An idler gear in a robot's wrist turns on a ball bearing, 20 x 42 x 12 mm. Your part is the fixed pin that holds the bearing's inner ring on a cast boss.

Measure from the boss's flat face, outward positive. The boss has a 17 mm hole, 9 deep, and under it an M6 thread, 11 deep. The inner ring rests on the face and reaches to 12. It must be clamped there, and nothing may touch the outer ring, which turns. The wrist's cover is 18.8 mm from the boss.

The gear pulls on the bearing with up to 680 N, centred 6 mm from the face, in both directions. Everything runs in gear oil. The pin has to come out again when the bearing is changed, with ordinary keys. Please plan for 1,000 a year.

The pin has to locate the bearing and clamp it with a single M6 screw. I make it hollow, so that the screw goes through it into the boss.

The foot is 16.97 mm and slips into the hole, 8 deep. Above it comes the bearing's seat, 20.012 mm, a light press fit that keeps the ring from creeping under a load that reverses. A 26 mm collar, 3 thick, presses on the inner ring only. The step between foot and seat starts 0.3 mm above the boss, so the screw clamps the ring and the pin never bottoms first.

The screw's head sinks into an 11 mm counterbore. The whole ends at 15 mm, 3.8 under the cover.

Bending at the boss is 680 x 6 = 4,080 N mm on 469 mm³, or 9 MPa. Strength is no issue; the fit is. So it is turned from 42CrMo4 and the seat is ground.

The part in CadQuery (millimetres):

```python
"""Bend pin."""

import cadquery as cq

CLEARANCE = {3: 3.4, 4: 4.5, 5: 5.5, 6: 6.6, 8: 9, 10: 11, 12: 13.5, 16: 17.5, 24: 30}
COUNTERBORE = {4: 8, 5: 10, 6: 11, 8: 15, 10: 18, 12: 20}
SLIP = 0.03  # the play of the foot in the boss's hole
FIRM = 0.012  # goes on a shaft under a bearing, and comes off the bore round it
NIP = 0.3  # a seat ends so far short, and the screws clamp what stands on it
IDLER_5_PIN = 17
IDLER_5_PILOT = 9
IDLER_5_BEARING = (20, 42, 12)

edge = 0.5

BEND_PIN_TOP, BEND_PIN_SEAT = IDLER_5_BEARING[2] + 3, 8.5

foot = (
    cq.Workplane("XY", origin=(0, 0, 1 - IDLER_5_PILOT))
    .circle((IDLER_5_PIN - SLIP) / 2)
    .extrude(NIP + IDLER_5_PILOT - 1)
)
seat = (
    cq.Workplane("XY", origin=(0, 0, NIP))
    .circle((IDLER_5_BEARING[0] + FIRM) / 2)
    .extrude(IDLER_5_BEARING[2] - NIP)
    .faces("<Z").edges().chamfer(edge)
)
head = (
    cq.Workplane("XY", origin=(0, 0, IDLER_5_BEARING[2]))
    .circle(26 / 2)
    .extrude(BEND_PIN_TOP - IDLER_5_BEARING[2])
    .faces("<Z").edges().chamfer(edge)
)

# the screw's hole, with its head sunk in the top
part = (
    foot.union(seat).union(head)
    .faces(">Z").workplane(origin=(0, 0, 0))
    .cboreHole(CLEARANCE[6], COUNTERBORE[6], BEND_PIN_TOP - BEND_PIN_SEAT)
)

# the shoulder under the screw's head, then both ends, inside and out
shoulder = cq.selectors.BoxSelector(
    (-4, -4, BEND_PIN_SEAT - 0.5), (4, 4, BEND_PIN_SEAT + 0.5), boundingbox=True
)
part = part.edges(shoulder).chamfer(edge)
part = part.faces("<Z or >Z").edges().chamfer(edge)

result = part
```
